This plate closes the underside of a 3.05 kg tabletop robot and joins its frame to its plastic foot. Positions are x, y from the foot's middle line and the shoulder's cross line. The foot has a recess 2 mm deep and 159 mm wide, from y = -100.5 to 91.5, with corner radii of 33.5 in front and 29.5 behind. Its 2.9 mm screws come up from below at (±54, -21) and (±52, 65). The frame stands on four legs with M4 threads at (-48, 38), (21, -19), (42, 56) and (-30, 58). Six rubber feet, 12 mm across and 3 high, are glued beneath at (±71, -77), (±73, 50) and (±66, 78); one may carry the whole weight. The robot tips easily, so at least 0.4 kg is wanted here. We need 20,000 a year for dry rooms.

The plate has to be stiff, flat and heavy, which is what steel sheet offers cheaply. Galvanised DX51D needs no painting. At 2 mm it fills the recess flush and weighs 29,400 mm² × 2 mm × 7.85 g/cm³ = 0.46 kg.

The largest bending moment comes when the front left foot carries 30 N, 103 mm from the line through the two nearest legs: 3,100 N mm over the 90 mm between these legs gives 52 MPa. The rearmost left foot is only 40 mm from its two nearest legs, but these stand 27 mm apart: 1,200 N mm gives 67 MPa there, about half of what this steel bears before it yields.

The outline follows the recess with 0.3 mm of play all round. Four holes of 3.4 mm pass the foot's screws and four of 4.5 mm the M4 screws. Their heads are at most 2.4 mm high and stay above the table on the 3 mm feet, so no countersinks are needed. With no bends or forms, outline and holes come from one stroke of a compound die.

CAD program (FreeCAD, mm):

```python
"""Base plate."""

import FreeCAD as App
import Part
from FreeCAD import Vector

CLEAR = 3.4  # M3 and 2.9 screws pass
WIDTH, CORNER = 164, 32  # foot and torso
FOOT_Y, TONGUE_CORNER = (-103, 94), 36
PLATE_Z, PLATE_INSET = (3, 5), 2.8  # steel base plate, on rubber feet
FOOT_SCREWS = [(side * x, y) for side in (-1, 1) for x, y in ((54, -21), (52, 65))]
LEGS = [(-48, 38), (21, -19), (42, 56), (-30, 58)]

thickness = PLATE_Z[1] - PLATE_Z[0]

plate = Part.makeBox(
    WIDTH - 2 * PLATE_INSET,
    FOOT_Y[1] - FOOT_Y[0] - 2 * PLATE_INSET,
    thickness,
    Vector(-WIDTH / 2 + PLATE_INSET, FOOT_Y[0] + PLATE_INSET, PLATE_Z[0]),
)
for side, radius in ((-1, TONGUE_CORNER), (1, CORNER)):
    corners = [e for e in plate.Edges if e.BoundBox.ZLength > thickness / 2 and side * e.CenterOfMass.y > 0]
    plate = plate.makeFillet(radius - PLATE_INSET, corners)

holes = [Part.makeCylinder(CLEAR / 2, thickness, Vector(x, y, PLATE_Z[0])) for x, y in FOOT_SCREWS]
holes += [Part.makeCylinder(4.5 / 2, thickness, Vector(x, y, PLATE_Z[0])) for x, y in LEGS]

result = plate.cut(holes)
Part.show(result)
```
